Each strip lifter of a press die stands on a coil spring in a 20.5 mm bore, open at the underside of a 50 mm thick mild steel shoe; a removable part must close the bore from below, carry the spring and keep it straight. Measured up from that underside, the spring reaches from 13 to 145 mm when the lifter is up, its upper end in a 12.5 mm bore that runs 68 mm into the lifter, and the lifter sinks by up to 59.5 mm. The spring is 200 mm long when free, 12 mm outside and 9.6 mm inside, and presses with up to 41 N (127.5 mm × 0.32 N/mm); air and strip oil must escape at each stroke, nothing may stand out under the shoe, where support bars lie, and 25 are needed this year.

Free, the spring is 17 times as long as it is thick, so it would buckle without a guide. A 66 mm stem inside it and the lifter's 68 mm bore round it make 134 mm together, more than the 132 mm between its ends, so no part of it is unguided. The stem is 9 mm thick, 0.3 mm a side inside the coils. With the lifter at its lowest, the stem still ends 6.5 mm short of the bore's end.

The foot is a plug M22x1.5, 12 mm long. The core of that thread is 20.5 mm, so the bore only has to be tapped. Screwed in 1 mm past the underside, the plug puts the spring's seat at 13 mm. It has no shoulder to be tightened against, so on a bare thread the press's strokes could work it loose until it stood out under the shoe or dropped out with its spring. Both threads are therefore degreased, and the plug is set with a few drops of low-strength threadlocker, put on afresh at each refitting. A broad blade turned with a spanner still brings it out by its slot.

A 2.5 mm vent lies 7.5 mm off the axis, just outside the spring and clear of the 3.2 mm screwdriver slot. Plug and stem are turned in one piece from free-cutting steel, since 41 N asks for nothing stronger.

The model, in CadQuery:

```python
"""Spring stem. Screw plug with the stem that guides a lifter's spring.

z = 0 is the plug's outer face, which lies 1 mm above the shoe's underside; the stem points up.
"""

import math
import cadquery as cq

CENTRE_D, CENTRE_ANGLE = 5, 60  # the centre hole in the stem's end, for the lathe's tailstock, is 2 mm smaller than CENTRE_D
PLUG_D = 22  # M22x1.5; no shoulder stops it, so low-strength threadlocker keeps it at its depth
PLUG_L = 12
STEM_D = 9
STEM_L = 66
PLUG_SLOT = (3.2, 3)  # for a screwdriver: width and depth
VENT_D, VENT_AT = 2.5, (0, 7.5)  # air and strip oil leave a lifter's pocket through its plug


def stem_section():
    """The thread runs out over a chamfer at each end."""
    r, stem, top = PLUG_D / 2, STEM_D / 2, PLUG_L + STEM_L
    centre_r = (CENTRE_D - 2) / 2
    depth = centre_r / math.tan(math.radians(CENTRE_ANGLE / 2))
    return [
        (0, 0), (r - 1, 0), (r, 1), (r, PLUG_L - 1), (r - 1, PLUG_L), (stem, PLUG_L),
        (stem, top - 3), (stem - 1, top), (centre_r, top), (0, top - depth),
    ]


slot_width, slot_depth = PLUG_SLOT

plug = (
    cq.Workplane("XZ")
    .polyline(stem_section())
    .close()
    .revolve(360, (0, 0, 0), (0, 1, 0))
    .cut(cq.Workplane("XY").rect(2 * PLUG_D, slot_width).extrude(slot_depth))
    .cut(cq.Workplane("XY").pushPoints([VENT_AT]).circle(VENT_D / 2).extrude(PLUG_L))
)

result = plug
```
